Design the upright that carries a 20 g board camera on a small robot and lets a link turn it. One is built a year.

Datum: the pivot axis, heights from the upright's foot, X to the side.

- Foot: rests on a bush flange 7.5 mm across. Beyond 17 mm from the axis, deck rails rise to -0.25.
- Pivot pin from below: 2.98 mm diameter up to 3 mm, then an M2 thread up to 8.
- Lens holder: 14.8 mm across, its axis at 29 mm, crossing the pivot axis. A separate cap, 5 mm deep, closes over it from above. Its M1.6 x 5 screws stand at X = ±16, with heads flush at 31.8.
- Link: a ball nut seated at height 2.25, X = 17, held by an M2 countersunk screw from below, head 3.8 mm.
- The camera's board is 9.5 mm behind the axis.

Expect a 20 N knock from the front at 18.5 mm height, and up to 15.6 N from the link.

Half a clamp ring, a stem and a tiller all lie in one plane, so one piece of flat bar, 5 mm thick in 6061-T6, makes all three. One outline cut replaces two joints.

- The stem is 7 x 5 mm. Round the pin's socket the knock gives 370 N mm / 27.6 = 13 MPa.
- The socket is 3.0 mm across and 3 deep, so the pin's full diameter takes the bending. The thread follows to 9 mm.
- The tiller is 2 mm thick, and its underside lies 0.25 mm above the foot. Only the foot rubs on the bush, and the bar clears the rails by 0.5 mm. It reaches 19.5 mm to both sides; only one end is drilled.
- The ring stops 0.2 mm below the lens axis, so the cap can draw down on the holder. Its ears are 2.6 mm thick and give the screws 2 mm of thread.
- Inside corners have a 1.8 mm radius for the cutter.

The part in CadQuery (millimetres):

```python
"""Camera stand. The ring's lower half, on a stem whose foot is the tiller."""

import math
import cadquery as cq

LEAD_IN = 0.3
M2, M2_PITCH, M2_CLEAR = 2, 0.4, 2.2
M1_6 = 1.6
CRANK_R = 17
LINK_HEAD_D = 3.8
STEM_SEAT_D, STEM_SEAT_L = 3, 3  # the pin's full diameter enters the stem and takes the bending
STEM_THREAD = 9
STEM_DRILLED = 10.5
CAMERA_T, STEM_W, TILLER_HALF, TILLER_T = 5, 7, 19.5, 2
INSIDE_R = 1.8  # inside corners of the ring and its stem
TILLER_TOP = 2.25
LENS_Z, RING_AF, RING_GAP, EAR_HALF, EAR_TOP, EAR_SCREW_X = 29, 25, 0.4, 18.5, 2.8, 16
RING_SIDE = RING_AF * math.tan(math.radians(22.5))
LENS_D = 14.8


def ring_half(corners, inside):
    """Half of the eight-sided ring that grips the lens. corners: its right side, as (x, z); inside: those that a cutter leaves round."""
    lens = cq.Workplane("XZ", origin=(0, 0, LENS_Z)).circle(LENS_D / 2).extrude(CAMERA_T, both=True)
    return (
        cq.Workplane("XZ")
        .polyline(corners + [(-x, z) for x, z in reversed(corners)])
        .close()
        .extrude(CAMERA_T / 2, both=True)
        .edges("|Y")
        .filter(lambda e: any(math.dist((abs(e.Center().x), e.Center().z), corner) < 0.01 for corner in inside))
        .fillet(INSIDE_R)
        .cut(lens)
    )


under, ear, root = TILLER_TOP - TILLER_T, (RING_AF / 2, LENS_Z - EAR_TOP), (STEM_W / 2, TILLER_TOP)
neck = (STEM_W / 2, LENS_Z - (RING_AF + RING_SIDE - STEM_W) / 2)
corners = [(STEM_W / 2, 0), (STEM_W / 2 + 2, under), (TILLER_HALF, under), (TILLER_HALF, TILLER_TOP), root, neck, (RING_AF / 2, LENS_Z - RING_SIDE / 2), ear,
           (EAR_HALF, LENS_Z - EAR_TOP), (EAR_HALF, LENS_Z - RING_GAP / 2)]
stand = (
    ring_half(corners, [corners[1], root, neck, ear])
    .copyWorkplane(cq.Workplane("XY", origin=(0, 0, LENS_Z)))
    .pushPoints([(-EAR_SCREW_X, 0), (EAR_SCREW_X, 0)])
    .hole(M1_6, EAR_TOP + 1)
    .copyWorkplane(cq.Workplane(cq.Plane((0, 0, under), (1, 0, 0), (0, 0, -1))))
    .pushPoints([(CRANK_R, 0)])
    .cskHole(M2_CLEAR, LINK_HEAD_D, 90, TILLER_T)
    .cut(cq.Workplane("XY").circle(M2 / 2).extrude(STEM_THREAD))
    .cut(cq.Workplane("XY").circle((M2 - M2_PITCH) / 2).extrude(STEM_DRILLED))
    .cut(cq.Workplane("XY").circle(STEM_SEAT_D / 2).extrude(STEM_SEAT_L))
    .faces("<Z")
    .edges("%CIRCLE")
    .chamfer(LEAD_IN)
)

result = stand
```
